- Sheet for the two iron cores of a servo motor's rotor, each 37.5 mm long. 1.5 million a year at 0.5 mm thick.
- The cores press on a knurled shaft seat of 20.08 mm and pass on 9 N m.
- Each core carries eight magnets, 12.4 mm wide, whose undersides are curved to 18 mm radius. They are glued on and need spacing evenly round the core.
- The magnets of one core must sit 7.5 degrees round from those of the other, to cancel cogging.
- While pressing, four 3 mm pins on a 14 mm radius, 90 degrees apart, run through both cores.
- The sheets should reach the press as solid packs, without welding.
- 3,000 rpm.

One sheet has to make both cores, or the die doubles. The magnets' spacing ribs therefore stand 3.75 degrees off the symmetric place between the pin holes. With one core turned over and the same pins through both, the rows come out 7.5 degrees apart.

The sheet is stamped from M400-50A in a progressive die. Its outside is 36 mm, to match the magnets' undersides. Eight ribs, 1.3 mm wide and 0.7 mm high, stand in the 1.5 mm between neighbouring magnets and place them while the glue sets.

The 20 mm bore gives 0.08 mm of interference on the knurl. Four round pegs of 2 mm, half-sheared by 0.25 mm, lie midway between the pin holes. The die presses each into the pit of the sheet stamped before it, which holds a core together without welding. With pegs in every sheet, though, each core would also lock onto the one before it. In the first sheet of every 75 the die therefore punches the four places right through, as 2 mm holes, with punches that come in on that stroke alone. The second sheet's pegs grip in these holes, and a core of 75 leaves the press in one piece.

CAD program (FreeCAD, mm):

```python
"""Rotor lamination."""

from math import cos, radians, sin

import FreeCAD as App
import Part
from FreeCAD import Vector

SHEET_T = 0.5
POLES, ROW_SKEW = 8, 7.5  # the poles lie half the skew off the holes, and the front core is turned over
CORE_D, CORE_BORE, CORE_RIB_W, CORE_RIB_H = 36, 20, 1.3, 0.7
CORE_HOLE_D, CORE_HOLE_R, CORE_HOLES = 3, 14, 4
INTERLOCK_D, INTERLOCK_H = 2, 0.25

Z = Vector(0, 0, 1)


def polar(radius, angle, z=0):
    return Vector(radius * cos(radians(angle)), radius * sin(radians(angle)), z)


def interlocks(z):
    return [
        Part.makeCylinder(INTERLOCK_D / 2, INTERLOCK_H, polar(CORE_HOLE_R, 360 / CORE_HOLES * (i + 0.5), z))
        for i in range(CORE_HOLES)
    ]


rib = Part.makeBox(2 * CORE_RIB_H, CORE_RIB_W, SHEET_T, Vector(CORE_D / 2 - CORE_RIB_H, -CORE_RIB_W / 2, 0))
upright = [e for e in rib.Edges if e.BoundBox.ZLength > SHEET_T / 2]
rib = rib.makeFillet(SHEET_T / 2, upright)
ribs = [rib.rotated(Vector(), Z, 360 / POLES * i) for i in range(POLES)]  # ribs space the magnets

sheet = Part.makeCylinder(CORE_D / 2, SHEET_T).multiFuse(ribs).removeSplitter()
sheet = sheet.rotated(Vector(), Z, 180 / POLES + ROW_SKEW / 2)
sheet = sheet.cut(Part.makeCylinder(CORE_BORE / 2, SHEET_T))
for i in range(CORE_HOLES):
    # the press's pins pass both cores
    sheet = sheet.cut(Part.makeCylinder(CORE_HOLE_D / 2, SHEET_T, polar(CORE_HOLE_R, 360 / CORE_HOLES * i)))

# half-sheared: the die presses each peg into the pit of the sheet stamped before
sheet = sheet.multiFuse(interlocks(SHEET_T)).removeSplitter()
for pit in interlocks(0):
    sheet = sheet.cut(pit)

# 74 of every 75: the first is punched right through, so that it can't lock onto the core before
result = sheet
Part.show(result)
```
